We need 1,500 a year of the plate that closes the right end of a chiller's condenser, carries half of its 0.9 kg of fins and tubes, and stops the fan's warm air from returning round that end to the front intake. Depths count from the cabinet's front face and heights from its base: the fins lie at depths of 12 to 56 mm, and twenty tubes, expanded to 8.2 mm, pass through at depths of 23.2 mm (heights 15.3 mm and every 25 mm above) and 44.85 mm (27.8 mm and every 25 mm above). The fan shroud's side flange lies against the plate's outer face, with 4.5 mm holes at depth 69 mm, heights 41.3 and 227.3 mm, and its bend begins at depth 81 mm; the deck is 269.3 mm above the base, and the cabinet's wall 36 mm outboard of the last fin.

One sheet does both jobs: a flat plate holds the tubes, and a flange along its front edge blocks the way back for warm air. It is laser cut and bent from 1.5 mm galvanised DX51D.

The flange reaches 35 mm outboard from the last fin and stops 1 mm short of the cabinet's wall. Its rear face lies level with the fins' front edges, and it runs the plate's full 268.8 mm height, which leaves 0.5 mm under the deck for fitting.

The twenty holes are 8.2 mm, the tubes' expanded size, so expansion locks the plate to them. The nearest holes begin 5.6 mm from the bend, so bending doesn't pull them oval.

Behind the fins the plate runs on to a depth of 80.5 mm, 0.5 mm short of the shroud's bend. Two 5.4 mm holes there take M4 clinch nuts. The nuts' 7.9 mm bodies sit on the inside, 9 mm behind the fins, where a loose nut would be hard to hold.

CAD program (build123d, mm):

```python
"""Right end plate. x is the depth from the cabinet's front face, z runs outboard from the last fin.

y is the height above the ground under the cabinet's feet: 18.7 mm (FLOOR) more than the brief's height above the base.
"""

from math import cos, radians
from build123d import *

HALF = 113
FOOT = 16
T, CHASSIS_T = 1.2, 1.5
IN = HALF - 2 * T
BASE_Z = FOOT + T
FLOOR = BASE_Z + CHASSIS_T
CLINCH4 = 5.4
DECK_Z = 288
FIN_X = -84
FIN_Y = 12
FIN_Z = 24
FIN_T, FIN_PITCH, FINS = 0.15, 2.2, 73
FIN_END = FIN_X + (FINS - 1) * FIN_PITCH + FIN_T
TUBE_PITCH = 25
EXPANDED = 8.2
COIL = [(FIN_Y + 11.2 + k % 2 * TUBE_PITCH * cos(radians(30)), FIN_Z + 10 + k * TUBE_PITCH / 2) for k in range(20)]
SHROUD_Y = 84
SHROUD_SCREWS = [(69, 60), (69, 246)]
Z = Vector(0, 0, 1)
CUT, STANDING = Mode.SUBTRACT, (Align.CENTER, Align.CENTER, Align.MIN)


def rod(d, z0, z1, places=((0, 0),), mode=Mode.ADD):
    with Locations(*places), Locations((0, 0, z0)):
        Cylinder(d / 2, z1 - z0, align=STANDING, mode=mode)


def block(size, z0, z1, places=((0, 0),), mode=Mode.ADD, r=0):
    with BuildPart() as one:
        with BuildSketch(Plane.XY.offset(z0)):
            RectangleRounded(*size, r) if r else Rectangle(*size)
        extrude(amount=z1 - z0)
    with Locations(*places):
        add(one.part, mode=mode)


def holes(d, places, t=3):
    rod(d, 0, t, places, CUT)


def flange(start, end, t, height):
    """Bends a flange up (down if negative) from a sheet that lies left of the edge; inside radius t."""
    edge = Vector(end) - Vector(start)
    out = edge.cross(Z)
    with BuildSketch(Plane(Vector(start) + Z * t / 2, out, out.cross(Z * height))) as section:
        with Locations((0, 1.5 * t)):
            Circle(2 * t)
            Circle(t, mode=CUT)
            Rectangle(2 * t, 2 * t, align=(Align.MIN, Align.MAX), mode=Mode.INTERSECT)
        with Locations((t, 1.5 * t)):
            Rectangle(t, abs(height) - 2 * t, align=Align.MIN)
    extrude(section.sketch, edge.length, edge.normalized())


baffle = IN - 1 - FIN_END

near, far, top = FIN_Y + CHASSIS_T, SHROUD_Y - 3.5, DECK_Z - 0.5
with BuildPart() as part:
    block((far - near, top - FLOOR), 0, CHASSIS_T, [((near + far) / 2, (top + FLOOR) / 2)])
    flange((near, top), (near, FLOOR), CHASSIS_T, baffle)
    holes(EXPANDED, COIL)
    holes(CLINCH4, SHROUD_SCREWS)

result = part.part
```
